Turning a knob on a robotic mower sets its cutting height in 15 steps, 22.5° apart. This gear passes the knob's turn to an idler and also gives the clicks that hold the setting.

Datum: the knob shaft's axis and the underside of the idler's teeth, heights upward.

- Idler: nylon, 51 teeth, module 2, profile shift -0.6 mm to leave room for the nylon to swell, 8 mm wide, 77 mm away; the gearing needs 26 teeth here.
- Shaft: 10 mm, with two flats 8 mm apart from 0 to 14.3 mm. At the middle setting the flats face the idler and away from it, and an idler tooth points at the shaft.
- Below: a post 13.5 mm across, ending at -0.2 mm.
- Detent: a 6 mm steel ball, opposite the idler and 21.5 mm from the axis, pushed up with 12 N. At rest its top is at -1.8 mm; its housing ends at -4 mm.
- Hold at least 0.15 Nm without the knob; the mechanism's weight turns back with 0.08 Nm.
- Dry, ungreased, 15,000 a year.

Gear and detent share one shaft, so they become one moulding. Acetal slides well on steel and on the nylon idler without grease.

The 26 teeth are 0.15 mm thinner than nominal, for backlash. With the flats toward the idler, a tooth gap faces its tooth and a notch stands over the ball, so the middle setting is one of the 15. The rim is 8 mm wide on a web of 3 mm, which keeps the moulding even and round.

The detent ring hangs 3 mm below the web, on the ball's circle of 21.5 mm. That leaves 1 mm to the ball's housing. It has 16 notches at 22.5°, each a V of 90°. On a 45° flank the ball's 12 N resists with 12 N, and over 21.5 mm that gives 0.26 Nm, three times the turning back. The ball touches both flanks at rest, so the pinion itself has no slack in a setting.

A hub 15.5 mm across carries the two-flat bore over 14 mm, as long as the shaft's flats allow, to keep the gear square.

The model, in CadQuery:

```python
"""Pinion. The shaft's axis is z; heights count from the ground, so the brief's 0 is z = 145 (GEAR_Z). The idler lies toward -y, the ball toward +y."""

import math
import cadquery as cq

DRAFT, CORE_DRAFT = 0.7, 0.55
THIN_WALL = 3
MODULE, GEAR_Z, GEAR_W, BACKLASH = 2, 145, 8, 0.3
PINION_TEETH = 26
LEVEL_ANGLE = 22.5
KNOB_SHAFT_D = 10
KNOB_SHAFT_AF = 8
PINION_FLAT = 14
DETENT_R, DETENT_BALL, DETENT_BORE_Z, DETENT_RING = 21.5, 6, (123, 141), (2.6, 3)  # the ball works under the pinion, so the height stays set with the knob off
DETENT_FLOOR = DETENT_BORE_Z[0]


def polar(r, angle):
    return r * math.cos(math.radians(angle)), r * math.sin(math.radians(angle))


def slope(angle):
    return math.tan(math.radians(angle))


def peg(d, z0, z1, draft=DRAFT):
    """A round boss or core pin, d across at z0 and narrowing toward z1; a negative draft widens it."""
    length = abs(z1 - z0)
    cone = cq.Solid.makeCone(d / 2, d / 2 - length * slope(draft), length, cq.Vector(0, 0, z0), cq.Vector(0, 0, z1 - z0))
    return cq.Workplane(obj=cone)


def gear(teeth, phase=0.0):
    """A spur gear's outline with involute flanks and a tooth at the phase angle."""
    pitch = MODULE * teeth / 2
    base, root, tip = pitch * math.cos(math.radians(20)), pitch - 1.25 * MODULE, pitch + MODULE

    def flank(r):
        pressure = math.acos(min(base / r, 1))
        return math.degrees((math.pi * MODULE - BACKLASH) / (4 * pitch) + slope(20) - math.radians(20) - math.tan(pressure) + pressure)

    wire = cq.Workplane("XY", origin=(0, 0, GEAR_Z))
    for k in range(teeth):
        at = phase + 360 * k / teeth
        up, down = ([polar(r, at + side * flank(r)) for r in (root, pitch, tip)] for side in (-1, 1))
        wire = wire.lineTo(*up[0]) if k else wire.moveTo(*up[0])
        wire = wire.threePointArc(up[1], up[2]).lineTo(*down[2]).threePointArc(down[1], down[0])
    return wire.close()


def flatted(d, af, z0, z1, draft=0.0):
    """The hole for a shaft's end with two flats, d across at its top z0 and narrowing toward z1."""
    grow = -2 * (z0 - z1) * slope(draft)
    flats = (
        cq.Workplane("XY", origin=(0, 0, z1))
        .rect(2 * d + grow, af + grow)
        .workplane(offset=z0 - z1)
        .rect(2 * d, af)
        .loft(ruled=True)
    )
    return peg(d, z0, z1, draft).intersect(flats)


DETENT_SPRING = (0.7, 5.6, 8, 20.5, 15)


def gear_wheel(teeth, phase=0.0):
    """Toothed rim and web."""
    recess = peg(MODULE * (teeth - 2.5) - 5, GEAR_Z + THIN_WALL, GEAR_Z + GEAR_W + 1, -DRAFT)
    return gear(teeth, phase).extrude(GEAR_W).cut(recess)


DETENT_BALL_Z = DETENT_FLOOR + DETENT_SPRING[4] + DETENT_BALL / 2 - 0.8
DETENT_NOTCH = DETENT_BALL_Z + DETENT_BALL / 2 * math.sqrt(2)

width, height = DETENT_RING
pinion = (
    gear_wheel(PINION_TEETH, 90 + 180 / PINION_TEETH)
    .union(peg(15.5, GEAR_Z + 1, GEAR_Z + PINION_FLAT))
    .cut(flatted(KNOB_SHAFT_D + 0.1, KNOB_SHAFT_AF + 0.08, GEAR_Z + PINION_FLAT, GEAR_Z, -CORE_DRAFT))
)

# detent ring, with a notch for each level
ring = peg(2 * DETENT_R + width, GEAR_Z, GEAR_Z - height).cut(peg(2 * DETENT_R - width, GEAR_Z, GEAR_Z - height, -DRAFT))
notch = (
    cq.Workplane("YZ", origin=(DETENT_R - 3, 0, 0))
    .polyline([(0, DETENT_NOTCH), (-3, DETENT_NOTCH - 3), (3, DETENT_NOTCH - 3)])
    .close()
    .extrude(6)
)
for k in range(round(360 / LEVEL_ANGLE)):
    ring = ring.cut(notch.rotate((0, 0, 0), (0, 0, 1), LEVEL_ANGLE * k))

result = pinion.union(ring)
```
